A sealed inspection vehicle sends a 6 mm cable out through its flat deck. This part turns the cable's leads from upright to forwards and keeps the opening tight.

Origin: centre of the deck hole, on the deck; x to the rear, y to the right.
- Deck hole 11 mm; a nylon bush of 10.8 mm stands 6 mm out of it.
- M3 threads in the deck, 8 mm deep, at (−6, −11.5), (0, 14) and (−6, 29).
- The cable leaves forwards at y = 0 through a potted gland: M10 x 1, thread 7 mm long, head 12 mm across, with its own O-ring.
- A raised cover begins at x = 12.
- Inside: gas at 0.5 bar. Outside: sewage, 3 m deep.
- 200 a year.

The leads need a closed corner between two sealed openings, so this is a solid block with two holes that meet. It is milled from 6061 bar in two set-ups, and the gland's hole is tapped in a jig.

An 11 mm well rises 15 mm from the deck and leaves a 3 mm roof, which the gland's thread thins to 1.5 mm at the front. The gland's thread enters 11.5 mm above the deck. There its lower edge clears the bush by 0.5 mm, and the 12 mm head still lands fully on the 18 mm high front face. The thread has 6.5 mm of metal before it opens into the well.

An O-ring of 1.5 mm cord lies round the well in a groove 1.15 mm deep, which squeezes it by 0.35 mm. Only 0.7 mm of metal stands between well and groove, so that edge needs care. Three through holes take M3 screws outside the seal, where they can't leak.

The model, in OpenSCAD:

```openscad
// Cable block. The deck is at z = 0, and the centre of its hole at x = -80, y = -3.

$fn = 96;
eps = 0.01;

CLEAR_M3 = 3.4;         // ISO 273 medium
CORD = 1.5;
GROOVE = [2.15, 1.15];  // O-ring cord: groove width, depth
GLAND_TAP = 8.5;
CABLE_BLOCK_X = [-92, -68.5];
CABLE_BLOCK_Y = [-19, 31];
CABLE_BLOCK_HIGH = 18;
BLOCK_CORNER = 3;
CABLE_WELL = [-80, -3];
CABLE_WELL_D = 11;
GLAND_Z = 11.5;
BLOCK_ROOF = 3;
CABLE_BLOCK_SCREWS = [[-86, -14.5], [-80, 11], [-86, 26]];

// A hole down from the origin, open at the top.
module drill(d, depth) {
    translate([0, 0, -depth])
        cylinder(d = d, h = depth + eps);
}

// A blind thread, with two pitches of drilled hole under it.
module tap(d, depth, pitch) {
    drill(d - pitch, depth + 2 * pitch);
    drill(d, depth);
}

// An O-ring groove in a face, round a circle.
module ring_groove(bore, cord) {
    radius = (bore + cord) / 2;
    translate([0, 0, -GROOVE[1]])
        linear_extrude(GROOVE[1] + eps)
            difference() {
                circle(radius + GROOVE[0] / 2);
                circle(radius - GROOVE[0] / 2);
            }
}

module deck_block(xs, ys, high) {
    linear_extrude(high)
        offset(r = BLOCK_CORNER)
            offset(delta = -BLOCK_CORNER)
                translate([xs[0], ys[0]])
                    square([xs[1] - xs[0], ys[1] - ys[0]]);
}

difference() {
    deck_block(CABLE_BLOCK_X, CABLE_BLOCK_Y, CABLE_BLOCK_HIGH);

    // The well and its seal, from the deck up
    translate(CABLE_WELL)
        mirror([0, 0, 1]) {
            drill(CABLE_WELL_D, CABLE_BLOCK_HIGH - BLOCK_ROOF);
            ring_groove(CABLE_WELL_D + 2, CORD);
        }

    for (p = CABLE_BLOCK_SCREWS)
        translate([p[0], p[1], CABLE_BLOCK_HIGH])
            drill(CLEAR_M3, CABLE_BLOCK_HIGH + eps);

    // M10 x 1 for the cable seal
    translate([CABLE_BLOCK_X[0], CABLE_WELL[1], GLAND_Z])
        rotate([0, -90, 0])
            tap(10, GLAND_TAP, 1);
}
```
